In a mobile robot, each drive wheel is a hub motor on a fixed axle. The axle lies in a seat on the underside of a suspension arm, and this part clamps it there from below. It must hold the axle against the motor's torque.

Measured from the axle's centre:
- The axle is 17 mm in diameter with two flats 14 mm apart, so its lower flat is 7 mm down and 9.6 mm wide.
- The arm's underside is 6 mm down and 35 mm wide along the axle. It has two M5 threads, 15 mm ahead and 15 mm behind.
- Parts of the arm reach lower from 25 mm behind and from 59 mm ahead.
- Motor torque: 20 N·m peak, both ways.
- Each screw is tightened to 6 kN.
- A technician changes wheels from below, lying on the floor.
- 600 pieces a year.

A plain bar does this: laser-cut from 10 mm S235 and zinc-plated, 48 × 28 mm with two 5.5 mm holes. It has no right or wrong way up, which helps someone working from below.

It bears on the axle's flat and stays 1 mm short of the arm, so all the screws' force goes into the axle. Keeping the axle from turning on its 9.6 mm flats takes at least 20,000 / 9.6 = 2.1 kN of clamping; the screws give 12 kN.

That force sets the thickness. In the middle, 6,000 N × (15 − 2.4) mm on a 28 × 10 mm section gives 162 MPa. At 8 mm it would be 253 MPa, above the steel's 235. The length leaves 1 mm to the arm's lower part at 25 mm.

The part in build123d (millimetres):

```python
"""Axle cap. The origin is in the middle of its underside, 17 mm below the axle's centre; x runs fore and aft, y along the axle and z up."""

import math
from build123d import *

CAP_SCREW_X = 15
CAP_W = 28
CAP_T = 10


def rod(at, way, d, length, draft=0):
    """A cylinder from a point along a direction; with draft it widens on its way."""
    plane = Plane(origin=at, z_dir=way)
    if draft:
        return Solid.make_cone(d / 2, d / 2 + length * tan(draft), length, plane)
    return Solid.make_cylinder(d / 2, length, plane)


def disc(d, z0, z1, x=0, y=0):
    return rod((x, y, min(z0, z1)), Z, d, abs(z1 - z0))


def pane(w, h, r=0, at=(0, 0)):
    """A rectangle with round corners; it is a slot where the radius is half its height."""
    with BuildSketch() as sketch:
        if r >= h / 2:
            SlotOverall(w, h)
        elif r:
            RectangleRounded(w, h, r)
        else:
            Rectangle(w, h)
    return Pos(*at) * sketch.face()


def prism(face, plane, start, end):
    return Solid.extrude(plane.offset(start) * face, plane.z_dir * (end - start))


def holes(d, spots, start, end, plane=Plane.XY):
    cut(*[plane * disc(d, start, end, *spot) for spot in spots])


def grid(xs, ys):
    return [(x, y) for x in xs for y in ys]


def pair(half, middle=0):
    return middle - half, middle + half


def cut(*tools):
    add(list(tools), mode=Mode.SUBTRACT)


def tan(degrees):
    return math.tan(math.radians(degrees))


Z = Vector(0, 0, 1)

with BuildPart() as cap:
    add(prism(pane(2 * CAP_SCREW_X + 18, CAP_W, 3), Plane.XY, 0, CAP_T))
    holes(5.5, grid(pair(CAP_SCREW_X), [0]), 0, CAP_T)

result = cap.part
```
